- Backbone of a robot's rolling foot: it joins two wheel axles, the sole plate and the ankle bracket.
- Datum: rear axle, x forward; heights from the floor.
- Axles at x 0 and 215, height 15. Each runs in a pressed-in one-way roller clutch, 10 mm in diameter and 15 long, which needs a 9.98 mm seat.
- A washer of 18 mm diameter rubs on each side face around each axle, pressed with 20 N.
- Ankle bracket: its base lies at height 50, from x 61 to 173, with M5 screws from above at x 81, 105, 129 and 153.
- Sole: a 3 mm plate, upper face at height 12, M4 screws from below at x 85, 121 and 157. It has openings 42 long around the axles.
- Foot cover: it closes over the spine, which passes up through a slot 16.8 mm wide, from x 64 to 170. The cover's underside is 47.8 high beside the slot, and falls to 28.6 at x -11 and 32.8 at x 227.
- Up to 180 N on one axle. Keep 5 mm off the floor.
- Six a year.

Both axles must be parallel or the foot will steer, so their seats are bored in one set-up in one solid piece. Aluminium plate keeps it light and mills quickly. A welded spine would have to be bored afterwards anyway.

The thickness is 16 mm, just over the clutch's 15. Under each axle the outline dips through the sole to 6 mm above the floor. That leaves 4 mm of metal below the seat and backs the whole 18 mm washer.

Between the axles the top rises to 50 mm and is flat there for about 90 mm, which takes all four bracket screws. A 96 x 18 mm window lightens the middle and leaves 12 mm above and 8 mm below. The M5 and M4 threads run right through these into the window, so there are no blind holes to tap. The rear axle has the longer lever, 61 mm to the bracket's rear end. With 180 N on it, the solid section there, 16 x 34 mm, sees only about 3.5 MPa. The window is weaker: if the 12 mm above it took the whole moment alone at the first bracket screw, less the M5 hole, it would see 180 x 81 / (11 x 12² / 6) = 55 MPa. Aluminium 6061-T6 yields at about 240 MPa.

The model, in CadQuery:

```python
"""Foot spine. It carries both axles in their roller clutches, the sole and the ankle bracket.

Drawn in side view: y is the height from the floor, and x 0 lies 97 mm in front of the rear axle.
"""

import cadquery as cq

HIP_X = -20
PIVOT_GAP = 80
LEAD_IN = 0.5
PLATE = 3
FOOT_TOP = 50
BRACKET_X = HIP_X + PIVOT_GAP / 2
BRACKET_SCREWS = (-36, -12, 12, 36)
SOLE_Z = 9
SOLE_TOP = SOLE_Z + PLATE
SOLE_SCREWS = (-12, 24, 60)
SPINE_T, SPINE_LOW = 16, 6  # under the axles it dips through the sole
SPINE = [(-108, SPINE_LOW, 4), (-88, SPINE_LOW, 4), (-82, SOLE_TOP, 12), (103, SOLE_TOP, 12), (109, SPINE_LOW, 4), (130, SPINE_LOW, 4),
         (130, 26, 4), (66, FOOT_TOP, 2), (-24, FOOT_TOP, 2), (-108, 24, 4)]  # corners and radii
SPINE_WINDOW, SPINE_WINDOW_AT, SPINE_R = (96, 18), (24, 29), 5
AXLE_X = (-97, 118)  # rear and front
ONE_WAY_SEAT = 9.98
TYRE_D = 30
AXLE_Z = TYRE_D / 2

spine = (
    cq.Workplane("XY")
    .polyline([corner[:2] for corner in SPINE]).close()
    .pushPoints([(x, AXLE_Z) for x in AXLE_X]).circle(ONE_WAY_SEAT / 2)
    .extrude(SPINE_T / 2, both=True)
    .edges("%CIRCLE").chamfer(LEAD_IN)
)
for x, y, radius in SPINE:
    spine = spine.edges("|Z").edges(cq.selectors.NearestToPointSelector((x, y, 0))).fillet(radius)

window = (
    cq.Workplane("XY")
    .center(*SPINE_WINDOW_AT)
    .rect(*SPINE_WINDOW)
    .extrude(SPINE_T / 2, both=True)
    .edges("|Z").fillet(SPINE_R)
)
bracket_holes = (
    cq.Workplane("XZ", origin=(0, SPINE_WINDOW_AT[1], 0))
    .pushPoints([(BRACKET_X + x, 0) for x in BRACKET_SCREWS])
    .circle(5 / 2)
    .extrude(-FOOT_TOP)
)
sole_holes = (
    cq.Workplane("XZ", origin=(0, SPINE_WINDOW_AT[1], 0))
    .pushPoints([(x, 0) for x in SOLE_SCREWS])
    .circle(4 / 2)
    .extrude(FOOT_TOP)
)

result = spine.cut(window).cut(bracket_holes).cut(sole_holes)
```
